Two parallel arms, 214 mm apart, hold a control box and handle out in front of a hanging sheet lifter. Design one; both are alike.

Datum is the point where the arm's axis leaves its upright mounting flange, which is 105 mm wide and 64 mm high. The far end meets a steel plate on the box's back at a point 689 mm out and 54 mm lower. That plate slopes 46° from the horizontal, rising toward the beam, and is 110 mm high along its slope.

A person may push down with 400 N on the handle's front bar, 936 mm out and midway between the arms, or near its corner, 894 mm out and 230 mm to one side of the middle. The weight of box and handle adds about 58 Nm at each root. Hoses are tied along the arm. Indoor use. 400 a year.

The arm is a cantilever that is also twisted when someone leans on one side, so I choose a closed tube stood on edge: 30 × 50 × 2 mm S235, sawn and welded at both ends. Rounded corners of 4 mm are kind to the hoses.

A central push gives each arm half of 400 N × 936 mm, or 187 Nm. With 58 Nm of weight, on 3.8 cm³, that is 64 MPa. If the push is near the corner and the nearer arm takes all of the tilt, it carries 630 N at 894 mm. That gives about 165 MPa, still under the 235 MPa yield.

The two end points set a fall of 4.5° and an axis length of 691 mm. The root is therefore cut 4.5° off square to stand against the upright flange. The far end is cut 48.5° off square to lie flat on the sloping plate. There the cut is about 75 mm high, which leaves room for weld on the 110 mm plate.

CAD program (OpenSCAD, mm):

```openscad
// Arm. Along -y from the flange; the root is cut to stand upright, the far end to lie on the box plate.

$fn = 96;

BEAM = 60;
ARM_PAD_T = 15;
ARM_W = 30;
ARM_H = 50;
ARM_WALL = 2;
ARM_R = 4;
ARM_Z = 209;
ARM_DROP = 4.5;
FLANGE_T = 8;
FLANGE_Y = -BEAM / 2 - ARM_PAD_T;
ARM_Y = FLANGE_Y - FLANGE_T;
PANEL_Y = -850;
PANEL_Z = 246;
PANEL_SLOPE = 46;
BOX_D = 135;
BOX_PLATE_T = 6;
PANEL_AT = [0, PANEL_Y, PANEL_Z];
PANEL_NORMAL = [0, -sin(PANEL_SLOPE), cos(PANEL_SLOPE)];
ARM_WAY = [0, -cos(ARM_DROP), -sin(ARM_DROP)];
ARM_L = (([0, ARM_Y, ARM_Z] - PANEL_AT) * PANEL_NORMAL + BOX_D + BOX_PLATE_T) / -(ARM_WAY * PANEL_NORMAL);

module rounded_rectangle(w, h, r) {
    offset(r = r)
        square([w - 2 * r, h - 2 * r], center = true);
}

module tube_section(w, h, wall, r) {
    difference() {
        rounded_rectangle(w, h, r);
        rounded_rectangle(w - 2 * wall, h - 2 * wall, r - wall);
    }
}

ARM_MITRE = 90 - PANEL_SLOPE + ARM_DROP;

// Side view of the arm between its two end cuts, taller than the tube
module arm_side() {
    root = ARM_H * tan(ARM_DROP);
    end = ARM_H * tan(ARM_MITRE);
    polygon([
        [-ARM_L - end, -ARM_H],
        [-root, -ARM_H],
        [root, ARM_H],
        [-ARM_L + end, ARM_H]
    ]);
}

module arm() {
    intersection() {
        translate([0, ARM_H, 0])
            rotate([90, 0, 0])
                linear_extrude(ARM_L + 2 * ARM_H)
                    tube_section(ARM_W, ARM_H, ARM_WALL, ARM_R);
        rotate([90, 0, 90])
            linear_extrude(2 * ARM_W, center = true)
                arm_side();
    }
}

arm();
```
